At both ends of a rack's front a narrow gap remains between the last panel and the mounting ear. Design one filler that fits either end when turned upside down. It is removed perhaps once in the rack's life, and the front is wiped with a cloth.

With x from the last panel's pitch line and z from the rack's bottom edge:

- the last panel ends at x = -0.2 and the ear begins at x = 12.7;
- the rail lips end at z = 1.8 and 175.2;
- M2.5 threads are available at x = 7.62, z = 5.03 and 171.98, starting 1.5 mm behind the filler's back face;
- set screws at x = 2.54, on the same heights, must be hidden;
- neighbouring panels are 2.66 mm thick, and the front should be level.

There is no load. Yearly need: 600.

This is a plain cover strip, laser cut from the same 2.66 mm thickness as its neighbours so that the front is level. I use 5052-H32, anodised.

It is 12.3 x 173 mm. That leaves 0.4 mm to the panel, 0.2 mm to the ear and 0.2 mm to each rail lip, and it covers the set screws. The two holes lie equally far from the ends, so the same strip turned over fits the other side.

It is rarely removed, so ordinary M2.5 countersunk screws do, in 2.8 mm holes. Their heads lie flush, so a cloth does not catch on them.

The price of that is a thin edge. The rail's threads are close to the strip's ends, and the 5.4 mm countersink leaves only 0.3 mm of metal there at the front face. With no load on the strip I accept it, but the countersink's depth must be held.

CAD program (build123d, mm):

```python
"""End strip, drawn flat: y is the height above the rack's bottom edge, and z runs from the back face to the front."""

from build123d import *

HP = 5.08
HEIGHT = 177
MID = HEIGHT / 2
PLACES = 84
RAIL_L = 431.8
SHEET = 2.66
GAP = 0.4  # between neighbouring panels
SCREW_ROWS = 166.95
ROW_Z = (HEIGHT - SCREW_ROWS) / 2
M25, M3, M4 = 2.5, 3, 4
CLEAR = {M25: 2.8, M3: 3.4, M4: 4.5}
SUNK_D = 5.4
NARROW_HP = 4
END_HP = 2
PANEL_H, PANEL_R = 173, 0.5
SCREW_X = 1.5 * HP
END_W = (RAIL_L - PLACES * HP) / 2 + END_HP * HP
SLEEVE_HOLE = 3.8


def panel_screws(hp):
    """Lower and upper screw of each column; a panel of up to 4 HP has one column, a wider one has two."""
    xs = (SCREW_X, hp * HP - SCREW_X) if hp > NARROW_HP else (SCREW_X,)
    return [(x, z) for x in xs for z in (ROW_Z, HEIGHT - ROW_Z)]


def panel_outline(width, screws, hole=SLEEVE_HOLE):
    with BuildSketch() as outline:
        with Locations((width / 2, MID)):
            RectangleRounded(width - GAP, PANEL_H, PANEL_R)
        with Locations(screws):
            Circle(hole / 2, mode=Mode.SUBTRACT)
    return outline.sketch


with BuildPart() as strip:
    extrude(panel_outline(END_W, panel_screws(END_HP), CLEAR[M25]), amount=SHEET)
    with Locations([(x, z, SHEET) for x, z in panel_screws(END_HP)]):
        CounterSinkHole(CLEAR[M25] / 2, SUNK_D / 2, counter_sink_angle=90)

result = strip.part
```
